Design the anchorage that holds a limiting chain on the side of a steel beam. The user picks the link by hand, without tools, to set the chain's length.

- Chain: 6 mm wire, links 23 mm wide, 32 mm pitch. It pulls straight away from the beam's side with 7 kN, or 10 kN if a valve sticks.
- About ten spare links must hang down out of the way and lead back under the beam.
- The beam's side is vertical, and flat from 9 mm above its underside.
- A 10 mm stay plate under the beam ends in line with that side and offers a vertical edge from the underside down to 29 mm below it.
- Free room: 100 mm out from the beam and 50 mm below its underside.
- Wet, sandy sites. Yearly need: 400.

A piece of thick tube standing upright does both jobs: its wall catches the chain and its bore lets the spare links fall through. I use 48 mm tube with a 6.5 mm wall, which leaves a 35 mm bore for links 23 mm wide.

A slot in the outer wall, 8 mm wide and 28 mm deep, is open at the top. One link slides in edgewise with 2 mm of play. The next link lies across the slot behind the wall and can't follow, bearing on about 7.5 mm at each side.

The height of 50 mm puts 21 mm beside the beam and 29 mm along the stay. The seated link pulls about 4.5 mm above the beam's underside, so the load lies between the two weld seams instead of peeling one open. S355 tube welds readily, and the only machining is the slot. Zinc plating follows welding.

The model, in CadQuery:

```python
"""Chain lock. One link slides edgewise into the slot, and the next is caught behind it.

z = 0 is the tube's foot, 29 mm below the beam's underside. The beam's side lies at x = -24, and the chain pulls toward +X.
"""

import cadquery as cq

LOCK_D = 48
LOCK_WALL = 6.5
LOCK_H = 50
LOCK_SLOT_W = 8
LOCK_SLOT_H = 28


slot = (
    cq.Workplane("YZ", origin=(0, 0, LOCK_H))
    .slot2D(2 * LOCK_SLOT_H, LOCK_SLOT_W, 90)
    .extrude(LOCK_D)
)

lock = (
    cq.Workplane("XY")
    .circle(LOCK_D / 2)
    .circle(LOCK_D / 2 - LOCK_WALL)
    .extrude(LOCK_H)
    .cut(slot)
)

result = lock
```
